This is the renewable ring that limits leakage around a pump impeller's eye. Measure from its impeller end.

It sits in a 76 mm JS7 bore of a 316 casing, from 0 to 15 mm, against a shoulder with a 73 mm opening. The impeller's eye, 316 and 67.25 mm h8 outside, enters from 0 and runs right through at up to 3500 rpm. The eye can sit 0.28 mm off centre in the worst case, from spigot play and shaft deflection, and must not touch. About 0.6 MPa acts from the impeller end towards the shoulder. Water and mild chemicals reach 100 °C. The ring must stay put without screws, yet come out with a puller.

Leakage wants a small gap, but 316 running on 316 galls if it touches. I use 17-4PH, which is harder than the eye, and turn both diameters in one chucking so that they stay concentric.

The bore is 68 mm, a gap of 0.75 mm on the diameter. Pressing in closes it to about 0.68 at the least, or 0.34 mm a side, which still clears the 0.28 mm offset. The outside is 76.07 mm, so the nominal interference is 0.07 mm. Liquid pressure also pushes the ring against its shoulder.

The wall is about 4 mm. That leaves 2.5 mm of the end face showing inside the 73 mm opening for a puller. A 1.5 mm lead-in guides the eye, and a 1 mm taper starts the ring in its seat.

CAD program (CadQuery, mm):

```python
"""Wear ring. Twice as hard as the impeller; the pump's pressure holds it against its shoulder."""

import cadquery as cq

WEAR_BORE = 68
WEAR_D = 76
WEAR_L = 15
WEAR_PRESS = 0.07
WEAR_LEAD = 1.5

WEAR_OUTSIDE = [(0, (WEAR_D + WEAR_PRESS) / 2), (WEAR_L - 1, (WEAR_D + WEAR_PRESS) / 2), (WEAR_L, WEAR_D / 2 - 0.5)]
WEAR_INSIDE = [(0, WEAR_BORE / 2 + WEAR_LEAD), (WEAR_LEAD, WEAR_BORE / 2), (WEAR_L, WEAR_BORE / 2)]

wear_ring = (
    cq.Workplane("XY")
    .polyline(WEAR_OUTSIDE + WEAR_INSIDE[::-1])
    .close()
    .revolve(360, (0, 0, 0), (1, 0, 0))
)

result = wear_ring
```
